Needed: 150 levelling rods a year for a 500 kg palletizing robot. The rod joins a fixed post to a swinging piece at the elbow, and its length keeps the load level.

- Pivots 1,275 mm apart. Both pins come from the same side, out of bosses whose faces lie in one plane (level 0).
- Each pin is 60 mm in diameter up to level 12, for a seal 60 x 80 x 8, then 50 mm up to level 57.5. There it carries two 32010 X bearings (50 x 80 x 20) with a 6 mm spacer between their inner rings. A plate 62 mm across and 8 mm thick holds them on the pin with an M12 screw, whose head ends at level 79, inside the hollow cap.
- Pull: up to 9 kN. The rod may stretch by 0.1 mm at most.
- With the lower arm level, the pivot line passes 255 mm from the shoulder axis. A motor plate of 200 mm radius stands there, up to level 24.
- The outer side is open to dust; a pressed cap will close each eye.
- Grease must get in, and old grease out.

Stretch matters more than strength here. An I section 70 deep and 44 wide, with 10 mm flanges and a 14 mm web, has about 1,600 mm². Under 9 kN it sees under 6 MPa and stretches 9,000 × 1,275 / (170,000 × 1,600) = 0.04 mm.

The rod's shank overlaps the motor plate's level, so depth is limited. Half of 70 mm leaves 255 − 35 − 200 = 20 mm beside the plate.

Ductile iron, sand-cast with its parting along the middle, gives shank and eyes in one piece. The eyes are 76 mm wide and start 2 mm from the pin bosses. Each is bored from both sides: 30 mm deep for seal and inner bearing, 40 mm for outer bearing and cap, with a 6 mm land between the outer rings.

One port feeds grease between the two bearings. A second, behind the outer one, takes a relief valve.

The part in CadQuery (millimetres):

```python
"""Rear rod.

x runs from pivot to pivot. z = 0 is the rod's middle, at level 40; the pin bosses lie toward -z.
"""

import math
import cadquery as cq

ARM_LENGTH = 1275
DRAFT = 1.5
CUP_GRIP = 0.04  # a bearing's seat is this much under its outer ring
TOOLING_HOLE, TOOLING_SEAT = 6.6, (16, 6)  # holds a casting on the machine's table; the screw's head sinks under a machined face
JIG_POINT = 118
PLUG, PLUG_PITCH, PLUG_DRILL = 10, 1.5, 8.5
GREASE_BLEED = 3
BEARING_OUTER, BEARING_WIDTH, BEARING_SHOULDER, SEAL_WIDTH = 80, 20, 70, 8  # 32010 X, seal 60 x 80 x 8
SEAL_GAP = 2
RELIEF_DEPTH = 13  # under a cap's face: a valve lets old grease out of the room behind the outer bearing at 0.5 bar, which is 0.25 kN on the cap
EYE = 124
ROD_EYE = 76
ROD_SPACER = 6
ROD_DEPTH, ROD_WIDTH = 70, 44
ROD_FLANGE_WALL, ROD_WEB = 10, 14
ROD_TOOLING = 36.5  # outward and to each side from an eye, under its cap

END_RADIUS = 50
WAIST, WAIST_RADIUS = 130, 250
RECESS_START = 76
SEAT_DEPTH = SEAL_WIDTH + SEAL_GAP + BEARING_WIDTH


def turned(profile):
    """A solid of revolution about z from (r, z) corners."""
    return cq.Workplane("XZ").polyline(profile).close().revolve(360, (0, 0, 0), (0, 1, 0))


def side(inset=0):
    """The rod's outline: round ends that run by tangents into a straight waist."""
    h = ROD_DEPTH / 2
    slope = math.asin(END_RADIUS / math.hypot(WAIST, h)) - math.atan2(h, WAIST)
    s, c = math.sin(slope), math.cos(slope)
    t = WAIST_RADIUS * math.tan(slope / 2)
    r = END_RADIUS - inset
    x0, y0 = r * s, r * c
    x1, y1 = WAIST - t * c - inset * s, h + t * s - inset * c
    x2, y2 = WAIST + t, h - inset
    return (
        cq.Workplane("XY")
        .moveTo(x0, -y0)
        .lineTo(x1, -y1)
        .tangentArcPoint((x2, -y2), relative=False)
        .lineTo(ARM_LENGTH - x2, -y2)
        .tangentArcPoint((ARM_LENGTH - x1, -y1), relative=False)
        .lineTo(ARM_LENGTH - x0, -y0)
        .threePointArc((ARM_LENGTH + r, 0), (ARM_LENGTH - x0, y0))
        .lineTo(ARM_LENGTH - x1, y1)
        .tangentArcPoint((ARM_LENGTH - x2, y2), relative=False)
        .lineTo(x2, y2)
        .tangentArcPoint((x1, y1), relative=False)
        .lineTo(x0, y0)
        .threePointArc((-r, 0), (x0, -y0))
        .close()
    )


def nipple_way(depth):
    """From a nipple or a relief valve into a pivot's bore."""
    bleed, core, r = GREASE_BLEED / 2, PLUG_DRILL / 2, PLUG / 2
    floor = -9 - 3 * PLUG_PITCH
    point = (core - bleed) / math.tan(math.radians(JIG_POINT / 2))
    return turned([
        (0, -depth - 2), (bleed, -depth - 2), (bleed, floor - point), (core, floor),
        (core, -9), (r, -9), (r, 1), (0, 1),
    ])


# The cast bar, widest at the parting
half = side().extrude(ROD_WIDTH / 2, taper=DRAFT).faces(">Z").edges().fillet(4)
rod = half.union(half.mirror("XY"))

# The two hollow flanks of an I section
recess_top = ROD_WIDTH / 2 + 1
recess = (
    side(ROD_FLANGE_WALL)
    .extrude(recess_top - ROD_WEB / 2, taper=5)
    .faces(">Z").edges().fillet(3)
    .mirror("XY")
    .translate((0, 0, recess_top))
)
end_length = RECESS_START + 100
ends = (
    cq.Workplane("XY", origin=(0, 0, ROD_WEB / 2 - 1))
    .pushPoints([(RECESS_START - end_length / 2, 0), (ARM_LENGTH - RECESS_START + end_length / 2, 0)])
    .rect(end_length, 600)
    .extrude(18, taper=8)
)
recess = recess.cut(ends)
rod = rod.cut(recess).cut(recess.mirror("XY"))

# Round cast bosses, drafted from the parting
top = ROD_EYE / 2
boss_r = (EYE + 1) / 2
face_r = boss_r - top * math.tan(math.radians(DRAFT))
boss = turned([(0, -top), (face_r, -top), (boss_r, 0), (face_r, top), (0, top)])
for u in (0, ARM_LENGTH):
    rod = rod.union(boss.translate((u, 0, 0)))

# Each eye has a short seat toward its pin's boss, and a long one under its cap.
seat_r = (BEARING_OUTER - CUP_GRIP) / 2
shoulder_r = BEARING_SHOULDER / 2
inner = -top + SEAT_DEPTH
outer = inner + ROD_SPACER
bore = turned([
    (0, -top - 1), (seat_r + 1, -top - 1), (seat_r + 1, -top), (seat_r, -top + 1),
    (seat_r, inner), (shoulder_r, inner), (shoulder_r, outer), (seat_r, outer),
    (seat_r, top - 1), (seat_r + 1, top), (seat_r + 1, top + 1), (0, top + 1),
])

# Tooling holes in the machined faces, where a cap or a flange covers them
hole_r, head_r = TOOLING_HOLE / 2, TOOLING_SEAT[0] / 2
head = top - TOOLING_SEAT[1]
neck = head - (head_r - hole_r) / math.tan(math.radians(JIG_POINT / 2))
tooling_hole = turned([
    (0, -top - 1), (head_r, -top - 1), (head_r, -head), (hole_r, -neck),
    (hole_r, neck), (head_r, head), (head_r, top + 1), (0, top + 1),
])

nipple = (
    nipple_way((EYE + 1 - BEARING_SHOULDER) / 2)
    .rotate((0, 0, 0), (1, 0, 0), -90)
    .translate((0, boss_r, (inner + outer) / 2))
)
relief = (
    nipple_way((EYE - BEARING_OUTER) / 2)
    .rotate((0, 0, 0), (1, 0, 0), 90)
    .translate((0, -EYE / 2, top - RELIEF_DEPTH))
)

for u, way in ((0, -1), (ARM_LENGTH, 1)):
    for tool in (bore, nipple, relief):
        rod = rod.cut(tool.translate((u, 0, 0)))
    for v in (-ROD_TOOLING, ROD_TOOLING):
        rod = rod.cut(tooling_hole.translate((u + way * ROD_TOOLING, v, 0)))

result = rod
```
